- Holds the clamp head of a ham stand between two pivots, on the end of the arm.
- Datum: centre of the arm's top seat, a steel face 30 mm wide.
- Pivot axis: 60 mm above the seat, across the arm.
- Head: a ring 99 mm across and 28 mm wide, free to rock about that axis. Its two flat pivot seats are 97.6 mm apart.
- On each seat lies a 1.6 mm nylon washer, and an 8.0 mm sleeve stands out through this part. The part must rock on the sleeves with a little end play.
- A hand screw, 8 mm thick, circles the head 29 mm from the pivot axis, toward the hoof. It must pass the part with the ham lifted 10 degrees, so the part can't be wider than 29 mm along the arm.
- Load: up to 120 N in any direction, a whole ham and the knife.
- Wiped daily, salt and fat; 1,500 a year.

Two ears and a base make a U, which one bent strap gives. The seats and washers take up 100.8 mm, so the ears stand 101.4 mm apart, with 0.3 mm of play on each side. Their holes are 8.2 mm for the 8 mm sleeves, and the ends are rounded about them.

The strap is S235, 24 x 4 mm. If one ear takes all 120 N sideways, 58 mm above the base, that is 7 Nm on 64 mm³, or 109 MPa against 235. With the ham lifted 10 degrees, the hand screw still passes the 24 mm wide base with 2.8 mm to spare. Under the ring 6.5 mm stays free for it to rock.

Each corner is two 45 degree bends with a 5 mm inside radius and a slanted piece between. The blank is laser cut and bent from the ears inward. The ear holes are drilled afterwards in one jig, because they must be in line and bending would shift them. The base is welded to the arm's seat, and both are polished and chromed together.

CAD program (FreeCAD, mm):

```python
"""Yoke."""

import math
import FreeCAD as App
import Part
from FreeCAD import Vector

YOKE_W, YOKE_T, YOKE_H, YOKE_Y, YOKE_SLANT, YOKE_BEND, YOKE_HOLE = 24, 4, 60, 50.7, 20, 5, 8.2


def trough(x, z, slant, bend):
    """A block between x and -x, from z up, with slanted lower corners and rounded bends."""
    top = YOKE_H + YOKE_W
    points = [
        (-x, top), (-x, z + slant), (slant - x, z),
        (x - slant, z), (x, z + slant), (x, top), (-x, top),
    ]
    profile = Part.makePolygon([Vector(px, -YOKE_W, pz) for px, pz in points])
    block = Part.Face(profile).extrude(Vector(0, 2 * YOKE_W, 0))
    bends = [
        e for e in block.Edges
        if e.BoundBox.YLength > YOKE_W and e.CenterOfMass.z < YOKE_H
    ]
    return block.makeFillet(bend, bends)


# The slant is longer on the outside of the strip
outer_slant = YOKE_SLANT + YOKE_T * (1 - math.tan(math.radians(45 / 2)))
strip = trough(YOKE_Y + YOKE_T, 0, outer_slant, YOKE_BEND + YOKE_T).cut(
    trough(YOKE_Y, YOKE_T, YOKE_SLANT, YOKE_BEND)
)

# Side view: round ends, with a hole through both arms
reach = YOKE_Y + 2 * YOKE_T
sides = Part.makePolygon([
    Vector(-reach, -YOKE_W / 2, YOKE_H),
    Vector(-reach, -YOKE_W / 2, 0),
    Vector(-reach, YOKE_W / 2, 0),
    Vector(-reach, YOKE_W / 2, YOKE_H),
])
end = Part.Arc(
    Vector(-reach, YOKE_W / 2, YOKE_H),
    Vector(-reach, 0, YOKE_H + YOKE_W / 2),
    Vector(-reach, -YOKE_W / 2, YOKE_H),
).toShape()
outline = Part.Face(Part.Wire(sides.Edges + [end])).extrude(Vector(2 * reach, 0, 0))
hole = Part.makeCylinder(YOKE_HOLE / 2, 2 * reach, Vector(-reach, 0, YOKE_H), Vector(1, 0, 0))

result = strip.common(outline).cut(hole)
Part.show(result)
```
